- Holds two wheels apart on one rear axle of a carrier robot, and passes the axle nut's clamping force from the outer hub to the inner one.
- Datum: the inner hub's outer face.
- The outer hub's inner face lies at 126 mm.
- Axle: 35 mm diameter up to 122 mm, then stepped down to 30.
- Hub diameters: inner 50, outer 46.
- The inner hub's keyway, 10 mm wide and reaching 20.8 mm from the axis, runs out through its outer face.
- Clamping force: about 40 kN, from an M20 nut.
- It turns with the wheels, in mud and rain, and must slide off by hand when tyres are changed.
- 80 a year.

The force is pure compression along the axle, so a plain ring does the job. Drawn S235 tube needs only facing to length and a chamfer at each edge.

The length is 126 mm. It overhangs the axle's 35 mm seat by 4 mm, and so the nut clamps both hubs through the spacer and doesn't pull the outer one against the axle's step.

The bore is 35.2 mm, which slides over the seat by hand. The outside is 41.3 mm, smaller than either hub, so both ends bear all round, but for the gap at the inner hub's keyway. Inside the 0.5 mm chamfers about 245 mm² remain, and the keyway takes 21 of them: 40,000 / 224 = 179 MPa, below the steel's 235.

Powder coat protects the outside only. On the end faces it would creep under load and loosen the nut. The bore stays bare too, and in the wet it would rust onto the axle: grease it each time the spacer goes on, so that it still slides off by hand.

The model, in FreeCAD:

```python
"""Dual spacer."""

import FreeCAD as App
import Part
from FreeCAD import Vector

BEVEL = 0.5
INNER_Y = 310
OUTER_Y = 490
HUB_IN = -62
HUB_OUT = -8
SHAFT_D = 35
DUAL_SPACER_D = 41.275
SLEEVE_PLAY = 0.2


def half_section(points):
    """Radius and height of a round piece, to revolve about z."""
    corners = [Vector(r, 0, z) for r, z in points]
    return Part.Face(Part.makePolygon(corners + corners[:1]))


def bevelled_ring(bore, outer, length, c=BEVEL):
    r, big = bore / 2, outer / 2
    return half_section([(r + c, 0), (big - c, 0), (big, c), (big, length - c), (big - c, length), (r + c, length), (r, length - c), (r, c)])


DUAL_SPACER_L = OUTER_Y + HUB_IN - INNER_Y - HUB_OUT

spacer = bevelled_ring(SHAFT_D + SLEEVE_PLAY, DUAL_SPACER_D, DUAL_SPACER_L).revolve(Vector(0, 0, 0), Vector(0, 0, 1), 360)

result = spacer
Part.show(result)
```
